Behind the front panel of a 1U power unit, two push-to-reset breakers hang one above the other from the case's top; three such pairs in a unit make 12,000 of these supports a year. Take x from the centre of the neighbouring outlet, y back from the panel and z up from the case's underside: four M3 standoffs end at z 35.6, at x ±8.5, y 55 and x ±5.25, y 127. The breakers have M10 necks 9 mm long on the axes x 29.5, z 11.5 and 30.8, and bodies 28 wide, 15 high and 40 long that begin at y 80; each neck also takes a 0.5 mm washer and a 2 mm nut. Wire terminals reach back to y 49.5, an insulated floor lies at z 2.9 and the top at z 42.4, and a user may push either breaker rearward with 100 N.

The breakers hang beside their screws, so the piece has three planes: a plate under the standoffs, a web going down ahead of the breakers, and a seat turned across their fronts. Two bends make it from 2 mm galvanised strip, stamped, with no coating to add.

A push at the lower breaker acts 24 mm below the standoffs. The plate therefore runs back to the rear screws, 72 mm behind the front ones, and the moment pulls on the front pair with only 100 x 24 / 72 = 33 N. The plate bends most just behind the web: 33 N at 51 mm, on 24.5 mm of width, gives about 103 MPa.

Beside the breakers the plate narrows to 9.5 mm from its axis and leaves 6 mm to their bodies. Seat, washer and nut use 4.5 mm of each neck. The seat's lower edge, at z 4, stays 1.1 mm above the insulated floor.

The model, in OpenSCAD:

```openscad
// Carrier. Hangs from four standoffs and holds the two breakers of one phase

$fn = 96;
eps = 0.01;

H = 43.6;
M3_HOLE = 3.4;
STANDOFF_L = 8;
HANG = H - STANDOFF_L;  // what hangs from the top lies against this level
OUTLET_PITCH = 59;
BUTTON_Z = [26.8, 7.5];  // upper: left outlet of the pair; lower: right outlet
CRANK = 4;
BREAKER_Y = 80;
NECK_HOLE = 10.2;
CARRIER_T = 2;
CARRIER_R = 2;
CARRIER_BEND = CARRIER_T + CARRIER_R;
CARRIER_HOLES = [for (p = [[8.5, 55], [5.25, 127]], side = [-1, 1]) [side * p[0], p[1]]];  // behind a left outlet
CARRIER_Y = [50, 132];
CARRIER_HALF = 15;
CARRIER_NARROW = 9.5;
WEB_Y = 53;
WEB_X = CARRIER_HALF + CARRIER_BEND;
SEAT_X = OUTLET_PITCH / 2 + 7.5;
SEAT_Z = [4, 38.5];

web_end = BREAKER_Y - CARRIER_BEND;
web_top = HANG - CARRIER_BEND;
seat_start = WEB_X + CARRIER_R;

// points of a quarter arc from angle a to angle b
function arc(centre, r, a, b, n = $fn / 4) =
    [for (i = [0:n]) let (t = a + (b - a) * i / n) centre + r * [cos(t), sin(t)]];

module plate() {
    translate([0, 0, HANG - CARRIER_T])
        linear_extrude(CARRIER_T)
            difference() {
                polygon([
                    [-CARRIER_HALF, CARRIER_Y[0]], [CARRIER_HALF, CARRIER_Y[0]],
                    [CARRIER_HALF, web_end], [CARRIER_NARROW, web_end],
                    [CARRIER_NARROW, CARRIER_Y[1]], [-CARRIER_HALF, CARRIER_Y[1]],
                ]);
                for (p = CARRIER_HOLES)
                    translate(p) circle(d = M3_HOLE);
            }
}

module web() {
    centre = [CARRIER_HALF, web_top];
    translate([0, web_end, 0])
        rotate([90, 0, 0])
            linear_extrude(web_end - WEB_Y)
                polygon(concat(
                    [[WEB_X, SEAT_Z[0]]],
                    arc(centre, CARRIER_BEND, 0, 90),
                    // reaches into the plate
                    [[CARRIER_HALF - eps, HANG], [CARRIER_HALF - eps, HANG - CARRIER_T]],
                    arc(centre, CARRIER_R, 90, 0),
                    [[WEB_X - CARRIER_T, SEAT_Z[0]]]
                ));
}

// seat of the breakers
module seat() {
    centre = [seat_start, web_end];
    translate([0, 0, SEAT_Z[0]])
        linear_extrude(web_top - SEAT_Z[0])
            polygon(concat(
                [[WEB_X - CARRIER_T, WEB_Y]],
                arc(centre, CARRIER_BEND, 180, 90),
                [[SEAT_X, BREAKER_Y], [SEAT_X, BREAKER_Y - CARRIER_T]],
                arc(centre, CARRIER_R, 90, 180),
                [[WEB_X, WEB_Y]]
            ));
}

module seat_top() {
    translate([OUTLET_PITCH / 2, BREAKER_Y - CARRIER_T / 2, BUTTON_Z[0] + CRANK])
        cube([2 * SEAT_X - OUTLET_PITCH, CARRIER_T, 2 * (SEAT_Z[1] - BUTTON_Z[0] - CRANK)], center = true);
}

module neck_holes() {
    for (z = BUTTON_Z)
        translate([OUTLET_PITCH / 2, BREAKER_Y + eps, z + CRANK])
            rotate([90, 0, 0])
                cylinder(d = NECK_HOLE, h = CARRIER_T + 2 * eps);
}

difference() {
    union() {
        plate();
        web();
        seat();
        seat_top();
    }
    neck_holes();
}
```
